Where a drone's arm folds, its wires cross from one aluminium part to the other and bend through 90°. Something must keep the metal edges from cutting them.

- Each of the two parts has a slot with round ends, 24 × 14 mm and 12 mm deep, that starts at the hinge face. Datum: the slot's centre at that face.
- Toward the hinge pin the slots are partly open, for 9.3 mm from the hinge face: one over 11.2 mm of its width, the other on both sides of a 6 mm web. The hinge's lugs turn behind these openings, 0.1 mm outside the slot's outline at the closest.
- Two 4 mm power wires and a 2 mm signal lead run through, in braided sleeves.
- In assembly a plug of 15.6 × 8.2 mm has to pass as well.
- The two hinge faces are clamped metal to metal, and nothing may stand between them.
- At every fold the wires slide, 26 mm in all, drawn from slack on both sides of the hinge. There is no other load.
- -10 to 45 °C, damp
- Eight per aircraft, 240 a year

What's wanted is a smooth, tough lining with soft edges, in a shape no stock tube has. PA12 printed from powder gives that without a tool, and dozens fit in one build.

The outside is 23.8 × 13.8 mm, 0.1 mm clear all round, which leaves room for glue. Where the slots are open toward the pin, the liner bridges the gap and clears the lugs by 0.2 mm; glue must stay off it there, or it gets into the hinge. With a 1 mm wall the opening is 21.8 × 11.8 mm. Its ends are round, so the plug's corners decide: at 8.2 mm height the opening is still 18.5 mm wide, and the plug needs 15.6.

The liner is 11.4 mm long in a 12 mm slot. Set 0.3 mm back from the hinge face, it can't hold the clamped faces apart.

The inner edges at both ends are rounded 0.8 mm, nearly the full wall, because that is where the wires bend and rub. Both ends are alike, so it can't go in the wrong way round.

The part in build123d (millimetres):

```python
"""Fold liner. x runs along the slot from one end of the liner; the slot's centre is 6.5 mm above the origin, in z."""

from build123d import *

PRINT_PLAY = 0.2
WAY, WAY_RISE, WAY_L, LINER_T, LINER_SET_BACK = (24, 14), 6.5, 12, 1, 0.3  # an XT60 plug passes the liners


def way_section(inset=0):
    """The way of the harness through the hinge face."""
    with BuildSketch(Plane.YZ) as sketch:
        with Locations((0, WAY_RISE)):
            SlotOverall(WAY[0] - 2 * inset, WAY[1] - 2 * inset)
    return sketch.sketch


with BuildPart() as part:
    extrude(way_section(PRINT_PLAY / 2), amount=WAY_L - 2 * LINER_SET_BACK, dir=(1, 0, 0))
    extrude(way_section(PRINT_PLAY / 2 + LINER_T), amount=WAY_L, dir=(1, 0, 0), mode=Mode.SUBTRACT)
    fillet([edge for end in part.faces().filter_by(Axis.X) for edge in end.inner_wires()[0].edges()], 0.8 * LINER_T)

result = part.part
```
